Three hundred a year of the plate that closes the top of a pipetting head and carries its piston motor. Take the motor axis at the height of the two side arms' tops as datum, y to the rear. The arms are 10 mm thick at x ±77, with M5 threads at y ±33. The motor stands on top; it has a 38.06 mm pilot and M4 screws on a 47.14 mm square, pulls up with 900 N, and must shift 0.3 mm to centre on its screw. Four 8 mm guide shafts at (±61, ±27) end 4 mm above the datum, with M4 threads in their ends. Adjusting screws below, at (±45, ±37.5), need a 2 mm key from above. A 13.4 mm wide home sensor mounts on a rear-facing surface at y 40, with M3 screws at x -34 and -26, 5 mm up; a cable tie mount takes an M3 screw at the rear, x 60. The cover's inner faces are at x ±88 and y -44.5.

The plate is a short beam between the arms, pulled up at its middle, and it also fixes the tops of the guide shafts. It is milled from 10 mm thick 6061-T6. Beside the motor's bore 47 mm of width is left; 450 N on a 53 mm lever, from arm to motor screw, gives about 31 MPa.

The motor's seat is 38.7 mm, so the pilot has its 0.3 mm all round before the screws are tightened. Shaft seats, 8 mm wide and 4 mm deep, are cut in the same set-up as that bore and keep the guides parallel to the drive. M4 screws pull the shafts up into them.

Four 4.5 mm holes let the key through to the adjusters. A notch 27.5 mm wide and 3 mm deep in the rear edge forms the sensor's surface; between its 7 mm corner radii 16 mm is flat, for the sensor's 13.4 mm. At 174.8 × 86 mm the plate clears the cover by 0.6 mm a side.

The model, in CadQuery:

```python
"""Motor plate."""

import cadquery as cq

SIDES = (-1, 1)


def corners(x, y):
    return [(i * x, j * y) for i in SIDES for j in SIDES]


SHEET = 1.5
PANEL_GAP = 0.6
SLOT_X = 77
NEMA23_HOLES = corners(47.14 / 2, 47.14 / 2)
NEMA23_PILOT = 38.1
SHROUD_W = 179
SHROUD_X = SHROUD_W / 2 - SHEET
HEAD_D = 86
GUIDES = corners(61, 27)
GUIDE_D = 8
GUIDE_HEAD = 4
MOTOR_PLATE_T = 10
MOTOR_SEAT_D = NEMA23_PILOT + 0.6  # the motor centres on its screw, and is tightened with the pistons fully up
RODS = corners(45, 37.5)
SENSOR_HOLES = [(6, -4), (6, 4)]
SENSOR_EAR = 2
SENSOR_H = 12
FLAG_H = 9
MOUNT_EAR = 2
PISTON_HOME_X = -30
PISTON_HOME_Y = HEAD_D / 2 + FLAG_H - SENSOR_H
PITCH = {3: 0.5}
CLEARANCE = {4: 4.5, 5: 5.5}


def tapped_holes(part, d, y, points, reach):
    """Blind threads from the back, at points (x, z): tapped 1.6 pitches past the tip and drilled as much again."""
    run_out = round(1.6 * PITCH[d], 1)
    depth = reach + run_out
    return (
        part.copyWorkplane(cq.Workplane("XZ", origin=(0, y, 0)))
        .pushPoints(points).circle(d / 2).cutBlind(depth)
        .pushPoints(points).circle((d - PITCH[d]) / 2).cutBlind(depth + run_out)
    )


# seat of the home sensor
sensor_seat = (
    cq.Workplane("XY", origin=(PISTON_HOME_X, (PISTON_HOME_Y + HEAD_D) / 2, 0))
    .rect(30, HEAD_D - PISTON_HOME_Y)
    .extrude(MOTOR_PLATE_T)
    .edges("|Z").fillet(7)
)

plate = (
    cq.Workplane("XY")
    .box(2 * (SHROUD_X - PANEL_GAP), HEAD_D, MOTOR_PLATE_T, centered=(True, True, False))
    .edges("|Z").fillet(12)
    .cut(sensor_seat)
)

# motor seat, with a lead-in at both mouths
plate = (
    plate.copyWorkplane(cq.Workplane("XY", origin=(0, 0, MOTOR_PLATE_T)))
    .hole(MOTOR_SEAT_D)
    .edges(cq.selectors.RadiusNthSelector(-1)).chamfer(0.5)
)

plate = (
    plate.copyWorkplane(cq.Workplane("XY", origin=(0, 0, MOTOR_PLATE_T)))
    .pushPoints(RODS).hole(CLEARANCE[4])  # a key reaches the ejector adjusters
    .pushPoints(corners(SLOT_X, 33)).hole(CLEARANCE[5])
    .pushPoints(GUIDES).hole(CLEARANCE[4])
    .pushPoints(NEMA23_HOLES).hole(4)  # NEMA 23 hole square
    .copyWorkplane(cq.Workplane("XY"))
    .pushPoints(GUIDES).circle(GUIDE_D / 2).cutBlind(GUIDE_HEAD)
)

# M3x6 screws of the home sensor and M3x8 screw of the cable mount
sensor_points = [(PISTON_HOME_X - y, MOTOR_PLATE_T + 1 - x) for x, y in SENSOR_HOLES]
plate = tapped_holes(plate, 3, PISTON_HOME_Y, sensor_points, 6 - SENSOR_EAR)
plate = tapped_holes(plate, 3, HEAD_D / 2, [(60, MOTOR_PLATE_T / 2)], 8 - MOUNT_EAR)

result = plate
```
